- Insulating carrier for three sprung contact pins at the front of a camera's prism finder; it also stops the prism.
- x from the centre, y from the front face, z from a plane 1.4 below the underside of the finder's bottom plate, in mm.
- Pins at x -27, -24.5 and 27, z 11.8: 1.2 across, with a collar 1.7 across whose front face rests at y 1.9. Springs 1.6 across behind them.
- Front wall: inner face y 1.5. A 3.5 high oval opening surrounds the twin pins and a 3.5 round one the single pin; both are to be filled.
- Circuit board: front face at y 7.2; closes the spring bores.
- Frame bosses: (±9, 3.7), tops at z 9.6.
- Prism: front face at y 10, from z 11 upward, pushing forward with 76 N, and 60 N more in a 30 g shock.
- 10,000 a year.

Pins must slide freely and stay insulated, so the block is moulded in acetal, which is slippery and needs no grease. Each pin runs in a 1.4 mm hole. Behind it a 1.9 mm bore takes collar and spring, and its step at y 1.9 stops the collar.

Noses 3.3 mm high fill the wall's openings with 0.1 mm of play, so they keep out dust and locate the block. A 1.2 mm thick bar joins the two ends and lies flat against the board, which is screwed to it at x = ±19.

Two bumpers, 3.2 mm across, pass through the board to the prism at x = ±14. In a shock each carries (76 + 60) / 2 = 68 N on the 6.3 mm² that meet the glass, or 11 MPa, and passes it to the front wall once 0.1 mm of play is taken up.

Two lugs, 1.2 mm thick, sit on the frame's bosses. Their screw holes cross the main pull, so they need one slide in the mould.

CAD program (CadQuery, mm):

```python
"""Contact block. Its two bumpers pass through the board and stop the prism against the front wall.
Here z = 0 is the axis of the pins, which is z 11.8 in the finder."""

import cadquery as cq

WALL = 1.5
DRAFT = 0.5
PILOT = 1.35
CLEAR = 1.9
BOSS = 3.6
BLOCK_SCREWS = [(-9, 3.7), (9, 3.7)]
PIN_X = (-27, -24.5, 27)
PIN_D = 1.2
PORT_D = 3.5
COLLAR_D = 1.7
COLLAR_Y = 1.9
BLOCK_Y, BLOCK_H, BLOCK_T, BOARD_SCREW_X, BUMPER_X, BUMPER_D = 7.2, 4.4, 1.2, 19, 14, 3.2
PLAY = 0.1
PRISM_Y = 10


def across(y):
    """The upright plane at y, facing the nose."""
    return cq.Workplane("XZ", origin=(0, y, 0))


def port_plan(y, d):
    """The oval round the twin contacts and the round at the single one."""
    return (
        across(y)
        .pushPoints([((PIN_X[0] + PIN_X[1]) / 2, 0)])
        .slot2D(PIN_X[1] - PIN_X[0] + d, d)
        .pushPoints([(PIN_X[2], 0)])
        .circle(d / 2)
    )


face, screws = BLOCK_Y - BLOCK_T, [(s * BOARD_SCREW_X, 0) for s in (-1, 1)]
pins, bumpers = [(x, 0) for x in PIN_X], [(s * BUMPER_X, 0) for s in (-1, 1)]

block = across(BLOCK_Y).slot2D(PIN_X[2] - PIN_X[0] + BLOCK_H, BLOCK_H).extrude(BLOCK_T)
block = block.union(
    across(BLOCK_Y).pushPoints(bumpers).circle(BUMPER_D / 2).extrude(BLOCK_Y - PRISM_Y, taper=DRAFT)
)
block = block.union(
    port_plan(face, BLOCK_H - 0.4)
    .pushPoints(screws)
    .circle(BOSS / 2)
    .pushPoints(bumpers)
    .circle(BUMPER_D / 2)
    .pushPoints([(x, (BLOCK_T - BLOCK_H) / 2) for x, _ in BLOCK_SCREWS])
    .rect(5, BLOCK_T)
    .extrude(face - WALL - PLAY, taper=DRAFT)
)
block = block.union(port_plan(WALL + PLAY, PORT_D - 2 * PLAY).extrude(WALL - 2 * PLAY))

for places, d, depth in (
    (pins, PIN_D + 2 * PLAY, BLOCK_Y),
    (pins, COLLAR_D + 2 * PLAY, BLOCK_Y - COLLAR_Y),
    (screws, PILOT, BLOCK_Y),
):
    block = block.cut(across(BLOCK_Y).pushPoints(places).circle(d / 2).extrude(depth))
block = block.cut(cq.Workplane("XY").pushPoints(BLOCK_SCREWS).circle(CLEAR / 2).extrude(-BLOCK_H))

result = block
```
